Three thousand a year are needed of the back and two long sides of a 13.3 kg busway plug-in unit, lifted overhead and used in dry rooms. From the back's outer face (x), line end (y) and mid-width (z), they reach x 178.5 and z ±125, between end walls 1.52 mm thick at y 0 and 2.28 mm at y 300, joined at x/z 41/±114, 137/±114 and 9/±65. The +z side passes a 34.5 mm hub at x/y 90/102 and holds the drive frame at 158/114 and 158/169; the back takes M5 screws at y/z 26/-78, 26/40, 256/-78, 256/40, 108/61, 178/61 and, for a 16 mm earth lug, 277/-20, stabs within y 34-90, z -90 to 62, leads to y 182, z 53, and interlock tails at 37/83, 63/83, 86/83, 156/71 and 203/71; the -z side takes 1/2, 3/4 or 1 in conduit, and our turret press can't nest knockouts.

The end walls, the drive and the earth lug all take their places from this part, so back and sides are one sheet of DC01 steel, punched on the turret press and folded, with no seam between the groups of holes. About 0.18 m2 at 1.52 mm weighs 0.18 x 1.52 x 7.85 = 2.1 kg; 2.28 mm would add 1.1 kg to an overhead lift.

Rims 20 mm deep at both ends carry the end walls' rivets. They are set in by each wall's thickness, so the walls lap outside them and finish at 300 mm. Mitres keep the rims from colliding at the corners.

The hub's hole is 36 mm, 0.75 mm clear all round, so the sheet never acts as a bearing. The three conduit knockouts stand singly, since they can't be nested, and are sheared right through and pressed back flush, but for two ties 2 mm wide on each. Sheared only 0.8 mm deep, they would be held all round by 0.72 mm, far too much to knock out on site: round the 35 mm one it makes 3.14 x 35 x 0.72 = 79 mm2, or some 20 kN at a shear strength of about 250 MPa. The two ties leave 2 x 2 x 1.52 = 6.1 mm2, or 1.5 kN, which a hammer and punch break. Two 4 mm pegs, 16.3 mm apart, keep the earth lug from turning. The handle's side also has a 4.2 mm hole, but no knockouts: two of 35 mm near its load end would lie 152 and 156 mm from the hub's axis, and the handle, which reaches 161 mm, sweeps over both places only 35 mm above the sheet, so conduit in either would block the switch.

The part in CadQuery (millimetres):

```python
"""Box."""

from math import cos, radians, sin, tan
import cadquery as cq

SHEET = 1.52
MEDIUM = 2.28
PLATE = 3.04
BAR = 4.76
BEND = 2 * SHEET
PLAY = 0.3
RIVET_HOLE = 4.2
CLINCH = {4: 5.4, 5: 6.4}
DEPTH, LENGTH, TOP, RIM = 178.5, 300, 125, 20
WALL_RIVETS = [(x, side * z) for x, z in ((41, 114), (137, 114), (9, 65)) for side in (1, -1)]
TOP_HOLE = (76, 194)
KNOCKOUT, SLIT, TIE = 35, 0.1, 2  # single, as the turret press can't nest a second one
ENTRIES, ENTRY_Y = {22.2: 38, 28.2: 86, KNOCKOUT: 140}, 272  # for 1/2, 3/4 and 1 in conduit, in the side away from the handle
BACK_WINDOW = [(34, -90), (182, -90), (182, 53), (90, 53), (90, 62), (34, 62)]
EARTH_LUG = (277, -20)
PEG, SHEARED = 4, 0.8  # two half-sheared pegs keep the earth lug from turning
AXIS_X = 90
AXIS_Y = 102
HUB = 34.5
DEAD_CENTRE = 108
POST_R = 107
ROD_Z = 86
BOLT_Z = 83
CRANK_Z = 71
HOOK_Z = ROD_Z - PLATE - PLAY / 2
FRAME_RIVETS = [(158, 114), (158, 169)]
FRAME_TABS = (108, 178)
FRAME_SCREW_Z = 61
NIB = 4.3
BOLT_Y = 86
BOLT_HEIGHT = 8
LEVER_SWING = 4
LEVER_TAIL = 7
LEVER_SPRING = 157
HOOK_Y = 62
HOOK_SPRING = 36
STRAP_WIDTH = 16
PAN_END = 246
PAN_SCREWS = [(y, z) for y in (26, PAN_END + 10) for z in (-78, 40)]
BOX_NUTS = PAN_SCREWS + [(y, FRAME_SCREW_Z) for y in FRAME_TABS] + [EARTH_LUG]


def about_axis(radius, angle):
    return AXIS_X + radius * cos(radians(angle)), AXIS_Y + radius * sin(radians(angle))


POST_X, POST_Y = about_axis(POST_R, DEAD_CENTRE)


def bent(workplane, depth, span, width):
    """Sheet bent to a channel that opens along the workplane's x, with the outside of its web on the origin."""
    edge = span / 2
    return (
        workplane.moveTo(depth, -edge)
        .lineTo(BEND, -edge)
        .tangentArcPoint((0, BEND - edge), relative=False)
        .lineTo(0, edge - BEND)
        .tangentArcPoint((BEND, edge), relative=False)
        .lineTo(depth, edge)
        .lineTo(depth, edge - SHEET)
        .lineTo(BEND, edge - SHEET)
        .tangentArcPoint((SHEET, edge - BEND), relative=False)
        .lineTo(SHEET, BEND - edge)
        .tangentArcPoint((BEND, SHEET - edge), relative=False)
        .lineTo(depth, SHEET - edge)
        .close()
        .extrude(width / 2, both=True)
    )


def panel(y0, y1, z0, z1):
    """Rectangular punch through the back."""
    return (
        cq.Workplane("YZ")
        .center((y0 + y1) / 2, (z0 + z1) / 2)
        .rect(y1 - y0, z1 - z0)
        .extrude(BAR, both=True)
    )


def flat_slot(start, end, z, play=PLAY):
    return panel(start, end, z - PLATE / 2 - play, z + PLATE / 2 + play)


def lever_slots():
    """Guides for the tails and spring nibs of interlock lever and duct hook; the first one's near end is the lever's stop."""
    swing = radians(LEVER_SWING)
    stop = POST_Y - LEVER_TAIL / cos(swing) - POST_X * tan(swing)
    return [
        flat_slot(stop, POST_Y + LEVER_TAIL + 2, CRANK_Z),
        flat_slot(LEVER_SPRING - NIB - 5.5, LEVER_SPRING + NIB + 3, CRANK_Z),
        flat_slot(HOOK_Y - LEVER_TAIL - 1, HOOK_Y + LEVER_TAIL + 4, HOOK_Z),
        flat_slot(HOOK_SPRING - NIB - 1, HOOK_SPRING + NIB + 4, HOOK_Z),
    ]


def bolt_slot(y, z):
    return panel(y - BAR / 2 - PLAY, y + BAR / 2 + PLAY, z - BOLT_HEIGHT / 2 - PLAY, z + BOLT_HEIGHT / 2 + PLAY)


near, far, start = SHEET, LENGTH - MEDIUM, BEND + 1
middle = (near + far) / 2
mitre = [(BEND, BEND), (start, BEND), (start + RIM, BEND + RIM), (BEND + RIM, start + RIM), (BEND, start)]

# Back with its side walls, end flanges and rims
box = bent(cq.Workplane("XZ", origin=(0, middle, 0)), DEPTH, 2 * TOP, far - near - 2 * start)
box = box.union(bent(cq.Workplane("XY", origin=(0, middle, 0)), RIM, far - near, 2 * (TOP - start)))
for side in (1, -1):
    rim = cq.Plane(origin=((start + DEPTH) / 2, middle, side * TOP), xDir=(0, 0, -side), normal=(1, 0, 0))
    box = box.union(bent(cq.Workplane(rim), RIM, far - near, DEPTH - start))
    box = box.cut(cq.Workplane("XZ").polyline([(x, side * (TOP - z)) for x, z in mitre]).close().extrude(-LENGTH))

# Holes in the ends and the top
box = box.cut(cq.Workplane("XZ").pushPoints(WALL_RIVETS).circle(RIVET_HOLE / 2).extrude(-LENGTH))
top = cq.Workplane("XY", origin=(0, 0, TOP))
box = box.cut(top.pushPoints(FRAME_RIVETS + [TOP_HOLE]).circle(RIVET_HOLE / 2).extrude(BAR, both=True))
box = box.cut(
    cq.Workplane("XY", origin=(AXIS_X, AXIS_Y, TOP)).circle((HUB + 1.5) / 2).extrude(BAR, both=True)
)

# Openings in the back
box = box.cut(cq.Workplane("YZ").pushPoints(BOX_NUTS).circle(CLINCH[5] / 2).extrude(BAR, both=True))
box = box.cut(cq.Workplane("YZ").polyline(BACK_WINDOW).close().extrude(BAR, both=True))
for slot in lever_slots() + [bolt_slot(BOLT_Y, BOLT_Z)]:
    box = box.cut(slot)

# Conduit knockouts, sheared through but for two ties and pressed back flush; the shear is drawn as a slit
for d, x in ENTRIES.items():
    entry = cq.Workplane("XY", origin=(x, ENTRY_Y, -TOP))
    slit = entry.circle(d / 2).circle(d / 2 - SLIT).extrude(BAR)
    box = box.cut(slit.cut(entry.rect(2 * d, TIE).extrude(BAR)))

# Half-sheared pegs, pressed inwards
pegs = [(EARTH_LUG[0] + side * (STRAP_WIDTH + PEG + PLAY) / 2, EARTH_LUG[1] + 18) for side in (1, -1)]
for y, z in pegs:
    peg = cq.Workplane("YZ").center(y, z).circle(PEG / 2).extrude(SHEARED)
    box = box.union(peg.translate((SHEET, 0, 0))).cut(peg)

result = box
```
